A drilling rig's control desk hangs on an arm that swings beside the deck. This part is the upper bearing of the arm's pivot, and it also carries a post. Positions are from the pivot's axis.

- The pivot pin's head, 43.9 mm in diameter, must slide up and down in the part while it presses a spring on the arm below.
- A 10 mm lock pin, 52 mm from the axis, holds the arm at four angles: 30° back from its working position, at it, and 50° and 100° past it. In the working position the arm points outboard and 16° to the rear; past it, the arm swings forward.
- A 15 mm upright web supports the part; its outer face is 50 mm inboard. Its top edge runs from 295 mm behind the axis to 60 mm ahead.
- A 70 mm square steel tube stands on top, centred 40 mm behind and 100 mm inboard. Its cap has an open 12 mm hole.
- Sideways pull at the pivot: about 4 kN.
- Outdoors.
- 12 a year.

Pivot, locks and post all lie in one level plane, so one laser-cut plate can serve them. I use S355, 15 mm thick, welded onto the web's top edge.

The pivot hole is 44 mm, so the pin's head is guided with 0.1 mm of play and can still slide. At 4 kN it presses with only 4,000 / (44 × 15) = 6 MPa. Laser cutting is not true enough for this play in 15 mm plate, and welding pulls the hole further. So it is cut at 40 mm, and bored to 44 H8 after welding, in line with the pivot's lower bearing. Paint would use up the play, so the bore stays bare and is greased.

The four lock holes are 11 mm and lie on the 52 mm circle. A rounded end of 66 mm radius leaves 8.5 mm of metal outside them, and about 24 mm remain between them and the pivot hole.

Inboard the plate widens to a base for the post, with 15 mm beyond the tube's inboard face for the weld. Toward the rear it tapers along the web, which lengthens the weld there and spreads the arm's pull.

Rain enters the tube by the cap. A plate that closed the tube's foot would keep it inside, where it rusts the tube and can burst it in frost. So the plate has a 12 mm drain hole under the middle of the tube, 40 mm behind the axis and 100 mm inboard. There it opens 29 mm clear of the web.

The model, in FreeCAD:

```python
"""Post foot. x runs forward and y inboard from the rig's origin, so the pivot's axis is at ARM_PIVOT; z = 0 is the plate's underside."""

import math
import FreeCAD as App
import Part
from FreeCAD import Vector

CLEAR = {3: 3.4, 6: 6.6, 8: 9, 10: 11, 12: 13.5, 16: 17.5}  # ISO 273, medium
DECK_HALF = 830
ARM_PIVOT = (425, -895)
ARM_ANGLE = 254
ARM_LUG = 15
ARM_PIN_HEAD = 44
TOP_LUG_R = 66
LOCK_R = 52
LOCK_PIN = 10
ARM_LOCKS = (-30, 0, 50, 100)
POST_AT = (385, -795)


def polar(r, angle, about=(0, 0)):
    return (about[0] + r * math.cos(math.radians(angle)), about[1] + r * math.sin(math.radians(angle)))


def heading(a, b):
    return math.degrees(math.atan2(b[1] - a[1], b[0] - a[0]))


def closed(stations):
    """A face from stations: (point,) is a corner, (start, end) a chamfer, (start, middle, end) an arc."""
    edges = []
    for here, after in zip(stations, stations[1:] + stations[:1]):
        points = [Vector(x, y, 0) for x, y in here]
        if len(here) > 1:
            edges.append(Part.Arc(*points).toShape() if len(here) == 3 else Part.makeLine(*points))
        if math.dist(here[-1], after[0]) > 1e-6:
            edges.append(Part.makeLine(points[-1], Vector(after[0][0], after[0][1], 0)))
    return Part.Face(Part.Wire(edges))


def wrap(*wheels):
    """A face wrapped anticlockwise round circles (x, y, r); r = 0 is a corner and a negative r a hollow."""
    normals = [heading(a, b) - 90 + math.degrees(math.asin((a[2] - b[2]) / math.dist(a[:2], b[:2]))) for a, b in zip(wheels, wheels[1:] + wheels[:1])]
    stations = []
    for (x, y, r), start, end in zip(wheels, normals[-1:] + normals[:-1], normals):
        sweep = (end - start) % 360 if r > 0 else -((start - end) % 360)
        stations.append(tuple(polar(r, start + sweep * k / 2, (x, y)) for k in range(3)) if r else ((x, y),))
    return closed(stations)


def hole(at, diameter):
    return Part.makeCylinder(diameter / 2, ARM_LUG + 2, Vector(at[0], at[1], -1))


plate = wrap((*ARM_PIVOT, TOP_LUG_R), (POST_AT[0] + 75, POST_AT[1] + 35, 15), (POST_AT[0] - 60, POST_AT[1] + 35, 15), (230, -DECK_HALF - 10, 15))
part = plate.extrude(Vector(0, 0, ARM_LUG))
part = part.cut(hole(ARM_PIVOT, ARM_PIN_HEAD))
for turn in ARM_LOCKS:
    part = part.cut(hole(polar(LOCK_R, ARM_ANGLE + turn, ARM_PIVOT), CLEAR[LOCK_PIN]))
part = part.cut(hole(POST_AT, 12))  # drains the post

result = part
Part.show(result)
```
